- Closes the outer side of a flat joint drive at a child's hip. People brush against it, so no screw heads or sharp edges outside.
- Datum: the joint's axis at the output face; x toward the knee, z outward.
- It meets a tray whose rim ends at z = 46. The rim's outline is a band round circles at (0, 0) radius 53, (96, ±23) radius 30 and (117, ±14) radius 16. Between x = 103 and 130 the tray's side walls are cut away for the ears of a rod clamp, which reach up to z = 37.5.
- The tray has screw seats at z = 12.5, at (−41, ±19) and (88, ±29.8). Screws of 2.9 mm come through them from the body's side and project 7.5 mm.
- Inside: a circuit board from x = −21 to 41, y = ±29, with screw heads up to z = 64.3 at (−17, ±17) and (34, 0); a bearing post up to 60.5 at x = 63. Beside the screw seats stands the drive's housing, up to z = 43: radius 40 about the axis, and y = ±26 as far as x = 92, where the rod clamp begins.
- Limits: z = 75 for doorways; a lever's hub turns from x = 139 on.
- Warm inside, about 60 °C. 120 a year.

This cover has to be smooth outside, close to the board inside and held from behind. Sintered PA12 allows the domed form and long bosses without a mould, which 120 a year wouldn't justify. It is painted.

The edge follows the tray's rim, 186 × 106 mm. After a 2 mm upright band the surface rises along a quarter ellipse to a crown at z = 68. The wall is 2 mm, so the inner face of the crown lies at 66, just above the board's screw heads. A flat lid at that height would be simpler, but would leave a hard corner all round.

Where the tray is cut away for the rod clamp, about 40 mm of the cover's lower edge lies bare on each side. Left square, it would be a sharp edge within reach, so its inner and outer corners are rounded by 0.5 mm. The rounding runs all round the rim. That leaves a flat 1 mm wide to meet the tray, and outside a groove 0.5 mm high, too narrow for a fingertip.

Four 6.6 mm bosses hang down from the dome to the tray's seats at z = 12.5, which is 33.5 mm below the rim. Each has a 2.3 mm pilot hole, 10 mm deep, for the thread-forming screws. The outside therefore stays free of heads. The shape is symmetrical about the x axis, so one cover fits both hips.

The model, in CadQuery:

```python
"""Hip outer cover."""

import math
import cadquery as cq

PILOT = 2.3  # for 2.9 mm thread-forming screws
SEAM_Z = 46
CROWN_Z = 68
WALL = 2
COVER = [(0, 0, 53), (96, -23, 30), (117, -14, 16)]
CROWN = [(2, 0, 20), (66, -8, 12), (84, -5, 8)]
LID_POSTS = [(x, s * y) for x, y in ((-41, 19), (88, 29.8)) for s in (1, -1)]
SEAM_EDGE = 0.5  # on the lower edge, which lies bare over the rod clamp
POST_D, POST_Z = 6.6, 12.5


def polar(r, angle):
    return r * math.cos(math.radians(angle)), r * math.sin(math.radians(angle))


def hull(circles, z, grow=0):
    """What a band encloses that is drawn anticlockwise round circles (x, y, radius)."""
    out = [math.degrees(math.atan2(b[1] - a[1], b[0] - a[0]) - math.acos((a[2] - b[2]) / math.dist(a[:2], b[:2])))
           for a, b in zip(circles, circles[1:] + circles[:1])]
    band = cq.Workplane("XY", origin=(0, 0, z))
    for k, (x, y, r) in enumerate(circles):
        start, middle, end = [
            (x + dx, y + dy)
            for dx, dy in (polar(r + grow, out[k - 1] + f * ((out[k] - out[k - 1]) % 360)) for f in (0, 0.5, 1))
        ]
        band = band.lineTo(*start) if k else band.moveTo(*start)
        band = band.threePointArc(middle, end)
    return band.close()


def cover_plan(circles, z, grow=0):
    """The row of circles is a half, and is mirrored."""
    other_half = [(x, -y, r) for x, y, r in reversed(circles) if y]
    return hull(circles + other_half, z, grow)


def dome(base, inset):
    """Rises from the bulge's outline to the crown's along a quarter ellipse."""
    sections = []
    for angle in (0, 16, 32, 48, 64, 80):
        across, up = polar(1, angle)
        circles = [tuple(c + (b - c) * across for b, c in zip(*pair)) for pair in zip(COVER, CROWN)]
        z = base + (CROWN_Z - inset - base) * up / math.sin(math.radians(80))
        sections.append(cover_plan(circles, z, -inset).val())
    return cq.Workplane(obj=cq.Solid.makeLoft(sections))


def posts(d, start, end):
    return cq.Workplane("XY", origin=(0, 0, start)).pushPoints(LID_POSTS).circle(d / 2).extrude(end - start)


room = dome(SEAM_Z + WALL, WALL).union(cover_plan(COVER, SEAM_Z, -WALL).extrude(WALL))

bosses = (
    dome(SEAM_Z + WALL, WALL / 2)
    .union(cover_plan(COVER, POST_Z).extrude(SEAM_Z + WALL - POST_Z))
    .intersect(posts(POST_D, POST_Z, CROWN_Z))
)

rim = cover_plan(COVER, SEAM_Z).extrude(WALL)

result = (
    dome(SEAM_Z + WALL, 0)
    .union(rim)
    .cut(room)
    .faces("<Z").edges().fillet(SEAM_EDGE)  # before the bosses, which hang lower
    .union(bosses)
    .cut(posts(PILOT, POST_Z, POST_Z + 10))
)
```
